Where a bolt-on keel hangs under a boat's 4 mm plastic bottom, something inside must spread the pull of each M8 bolt; there are four such places in a boat, hence 80 pieces a year. The bolt comes up midway between two stringers whose faces are 175 mm apart, with a 24 mm washer under its head, and equipment trays leave 70 mm of height above the hull's inside. When the boat leans on a ramp, the 25 mm thick keel pulls each bolt with 2.0 kN and twists the bottom there with 25 N m across the boat; bilge water may stand around the part.

The twist has to reach a broad patch of the thin bottom, so I fill the space between the stringers with a block, 174.5 mm long and 60 mm wide, bonded to the hull.

Plywood 18 mm thick is enough. Half of the 25 N m goes to each side: 12.5 N m on a section of 51 × 18 mm, beside the hole, gives 4.5 MPa. Under the washer, 2.0 kN on 389 mm² is 5.1 MPa, which is the higher demand on the wood and the reason for keeping the large washer.

The outline is routed with 4 mm corners and one 9 mm hole in the middle. Epoxy varnish covers top, edges and bore, because bilge water would otherwise enter the wood, soonest at the end grain. Length clearance is 0.25 mm at each stringer, less the varnish. That is too little for stringers already bonded in, so the blocks go in first and the stringers are set to them, without trimming.

The part in OpenSCAD (millimetres):

```openscad
// Keel floor.

$fn = 96;

CLEAR_8 = 9;
KEEL_FLOOR = 60;  // width along the boat (x)
KEEL_FLOOR_T = 18;  // thickness; the block's length lies across the boat (y)
STRINGER_Y = 100;
STRINGER_WIDE = 25;
CORNER = 4;
CENTRE = [[0, 0]];
eps = 0.01;

// A flat plate with round corners.
module plate(length, width, t, corner) {
    linear_extrude(t)
        offset(r = corner)
            square([length - 2 * corner, width - 2 * corner], center = true);
}

module pierced(points, d, t) {
    for (p = points)
        translate([p[0], p[1], -eps])
            cylinder(d = d, h = t + 2 * eps);
}

difference() {
    plate(KEEL_FLOOR, 2 * STRINGER_Y - STRINGER_WIDE - 0.5, KEEL_FLOOR_T, CORNER);
    pierced(CENTRE, CLEAR_8, KEEL_FLOOR_T);
}
```
